This is the big red cover round a stacker's drive compartment, nose and both sides; 120 a year. Measure x from the fork heel (nose negative), y from the middle, z from the floor.

It stands over a deck whose top is at 398: nose at −723, sides at ±397, corner radius 57. Above, the hood begins at 1,076 with its nose at −651, sides at ±400 and corners of 60. In the nose a tiller well opens above a shelf at 702; its side walls' inner faces are at ±109.

Threaded M6 lugs wait behind the side strips' sheet at x = −269 and −255, z = 420 and 995, and tabs at x = −482, z = 405. The pump reaches y = −390. At both front corners a light 46 high, centred at z = 1,075, wraps round, 25 mm past the corner's centre along the side and 105 along the nose.

Fitters take it off toward the nose, with the tiller parked. The hood comes off before it: it carries the lights, and is screwed to two M6 tabs on this cover's sides, at x = −529, z = 1,088.

Deck and hood set the shape: the nose has to move back 72 mm over 677 of height, a lean of 6°. If the corner bends lean with it, they stay plain cylinders. The whole cover is then one sheet with two bends of 60 mm radius: 1.5 mm DC01, laser-cut and bent.

The sides stay upright at ±400, which leaves 8 mm to the pump. They run back to x = −246, past the lugs. The cover starts 1 mm above the deck and ends at 1,073, 3 below the hood.

The well's opening is 218 wide and begins at the shelf. It is open to the top edge, so once the hood and its lights are off, the cover slides off forward past the parked tiller. Its edges lap over the well's side walls.

Eight 6.6 mm holes meet the lugs. At the two tabs there are slots open downward, so the cover can be set over loose screws. The lights' cut-outs leave 3 mm all round. The hood's two tabs, drawn as parts of their own, are welded inside the sides before it is powder-coated.

CAD program (OpenSCAD, mm):

```openscad
// Main cover.

$fn = 192;

eps = 1;

HALF = 400;  // half of the width
NOSE = -726;
CORNER_R = 60;
SKIN = 1.5;  // red covers
PLATE_Z1 = 398;
COVER_Z0 = 399;
COVER_Z1 = 1073;
COVER_NOSE = -724;
COVER_END = -246;
COVER_LEAN = 6;
HOOD_NOSE = -651;
LUG_ZS = [420, 995];
TAB_EDGE = 7;
LIGHT_Z = 1075;
LENS_H = 46;
LENS_SIDE = 25;
LENS_END = 105;
LENS_R = 20;
WELL_HALF = 109;
WELL_Z1 = 702;
WELL_R = 10;
SCREW_XS = [-269, -255];
SILL_SCREW_X = -482;
CLEARANCE = 6.6;  // M6

module block(x0, x1, y0, y1, z0, z1) {
    translate([x0, y0, z0]) cube([x1 - x0, y1 - y0, z1 - z0]);
}

// The area within the nose, inset from the outer skin.
module round_the_nose(inset, end) {
    half = HALF - inset;
    hull() {
        for (s = [-1, 1])
            translate([CORNER_R, s * (HALF - CORNER_R)]) circle(CORNER_R - inset);
        translate([end - 1, -half]) square([1, 2 * half]);
    }
}

module folded_sheet() {
    translate([COVER_NOSE, 0, COVER_Z0])
        rotate([0, COVER_LEAN, 0])
            translate([0, 0, -100])
                linear_extrude(900)
                    difference() {
                        round_the_nose(0, 600);
                        round_the_nose(SKIN, 600 + eps);
                    }
}

module tiller_well() {
    translate([NOSE, 0, 0])
        rotate([90, 0, 90])
            linear_extrude(100)
                hull() {
                    for (s = [-1, 1])
                        translate([s * (WELL_HALF - WELL_R), WELL_Z1 + WELL_R]) circle(WELL_R);
                    translate([-WELL_HALF, COVER_Z1]) square([2 * WELL_HALF, eps]);
                }
}

module lens_outline(length, gap, far) {
    h = LENS_H / 2 + gap;
    r = LENS_R + gap;
    hull() {
        for (s = [-1, 1])
            translate([length + gap - r, s * (h - r)]) circle(r);
        translate([-far, -h]) square([1, 2 * h]);
    }
}

// The opening round a corner light's lens.
module light_window(gap) {
    far = CORNER_R + 10;
    rotate([90, 0, 0])
        linear_extrude(far) lens_outline(LENS_SIDE, gap, far);
    translate([-far, 0, 0])
        rotate([90, 0, 90])
            linear_extrude(far) lens_outline(LENS_END, gap, far);
}

// A screw's hole through both sides of the cover.
module screw_hole(x, z) {
    translate([x, 0, z])
        rotate([90, 0, 0])
            cylinder(d = CLEARANCE, h = 2 * (HALF + eps), center = true);
}

// Screw holes that are open to the sheet's lower edge.
module screw_slot(x, z, length = 20) {
    hull() {
        screw_hole(x, z);
        screw_hole(x, z - length);
    }
}

difference() {
    intersection() {
        folded_sheet();
        block(NOSE - 10, COVER_END, -HALF - 1, HALF + 1, COVER_Z0, COVER_Z1);
    }
    tiller_well();
    for (side = [0, 1])
        mirror([0, side, 0])
            translate([HOOD_NOSE + CORNER_R, -(HALF - CORNER_R), LIGHT_Z])
                light_window(3);
    for (z = LUG_ZS, x = SCREW_XS)
        screw_hole(x, z);
    screw_slot(SILL_SCREW_X, PLATE_Z1 + TAB_EDGE);
}
```
